- Drum for a coil spring that grips it and slips at 37 mN m, in the gearbox of a prosthetic hand. The slipping happens at every firm grip, at up to 1,560 rpm.
- It turns with a 12-tooth sun gear of module 0.4, 5.6 mm over the tips, whose teeth run through its whole length. It must not creep along them.
- The spring is wound for a 10 mm drum. It has six coils of 0.8 mm wire and is 5.8 mm long.
- Spring and drum sit in a cup, 7.7 mm deep overall. The cup's floor is 1 mm thick with an 8.1 mm hole, and its bore is 15 mm. The cup turns freely round the drum and needs centring.
- 1,500 a year, greased for life.

Since the spring rubs here at every firm grip, the drum's surface decides how long the slip torque stays put. I turn the hub from 42CrMo4, harden it and grind the drum to 10 mm.

The drum is 5.9 mm long, just more than the spring. A 14.8 mm flange closes the cup and keeps the coils in. At the other end a neck of 7.96 mm runs in the floor's hole. Neck and flange together centre the cup, with 0.07 and 0.1 mm of play to each side.

The bore is broached to the sun's tooth form. Over 7.7 mm of length, a fit that was tight on every flank would be hard to press on. So it is tight only over the tooth tips, by 0.03 mm on the diameter, and size on size at the flanks. The tips hold it in place and the flanks carry the torque.

The part in build123d (millimetres):

```python
"""Friction hub."""

import math
from build123d import *

PRESS = 0.02
RUN = 0.04


def polar(radius, angle, centre=(0, 0)):
    return centre[0] + radius * math.cos(math.radians(angle)), centre[1] + radius * math.sin(math.radians(angle))


def stepped(start, *steps, first=0.0, last=0.0):
    """A turned outline as (diameter, z), from steps (diameter, z of its end); first and last are the end chamfers, negative in a bore."""
    points = []
    for d, end in steps:
        points, start = [*points, (d, start), (d, end)], end
    (d0, z0), (d1, z1) = points[0], points[-1]
    head = [(d0 - 2 * first, z0), (d0, z0 + abs(first))] if first else points[:1]
    tail = [(d1, z1 - abs(last)), (d1 - 2 * last, z1)] if last else points[-1:]
    return [*head, *points[1:-1], *tail]


MODULE = 0.4
SUN_Z = 12
BACKLASH = 0.04
SHIFT_DISC_T = 7.7
CUP_D = 15
HUB_D = 8
DRUM_D = 10
DRUM_Z = (1.1, 7)
HUB_OUT = stepped(0, (HUB_D - RUN, DRUM_Z[0]), (DRUM_D, DRUM_Z[1]), (CUP_D - 0.2, SHIFT_DISC_T), first=0.3)


def section(outside, bore=None):
    """Half the section of a turned piece."""
    bore = bore or [(0, outside[0][1]), (0, outside[-1][1])]
    return Plane.XZ * Face(Wire.make_polygon([(d / 2, z) for d, z in [*outside, *bore[::-1]]]))


def flank(module, teeth, shift, backlash, radius):
    """Half the angle of an involute tooth at that radius."""
    pressure, pitch = math.radians(20), module * teeth / 2
    roll = math.acos(min(pitch * math.cos(pressure) / radius, 1))
    half = (module * (math.pi / 2 + 2 * shift * math.tan(pressure)) - backlash) / 2 / pitch
    return math.degrees(half + math.tan(pressure) - pressure - math.tan(roll) + roll)


def gear(module, teeth, shift=0.0, backlash=BACKLASH, above=1.0, below=1.25, turn=0.0):
    """A spur gear's outline, with a tooth on x."""
    tip, root = (module * (teeth / 2 + shift + depth) for depth in (above, -below))
    foot = max(root, module * teeth / 2 * math.cos(math.radians(20)))
    side = [(r, flank(module, teeth, shift, backlash, r)) for r in (foot, foot + (tip - foot) * 0.4, tip)]
    edges = []
    for k in range(teeth):
        a, step = turn + 360 * k / teeth, 360 / teeth
        rise, fall = [polar(r, a - half) for r, half in side], [polar(r, a + half) for r, half in side[::-1]]
        gap = [polar(root, a + side[0][1]), polar(root, a + step / 2), polar(root, a + step - side[0][1])]
        edges += [Edge.make_three_point_arc(*arc) for arc in (rise, (rise[2], polar(tip, a), fall[0]), fall, gap)]
        if foot > root:
            edges += [Edge.make_line(polar(root, a - side[0][1]), rise[0]), Edge.make_line(fall[2], gap[0])]
    return Face(Wire(edges))


def sun_seat(tight=2 * PRESS):
    """A spline that is tight over a sun's tips, and so much on each tooth."""
    return gear(MODULE, SUN_Z, 0, BACKLASH + tight, 0.96, 0.85)


def hub_seat():
    """The friction hub's long spline has a major-diameter fit, and is size on size at its flanks."""
    return sun_seat(tight=0)


outside = HUB_OUT
teeth = hub_seat()

with BuildPart() as part:
    revolve(section(outside), Axis.Z)
    extrude(teeth, outside[-1][1], dir=(0, 0, 1), mode=Mode.SUBTRACT)

result = part.part
```
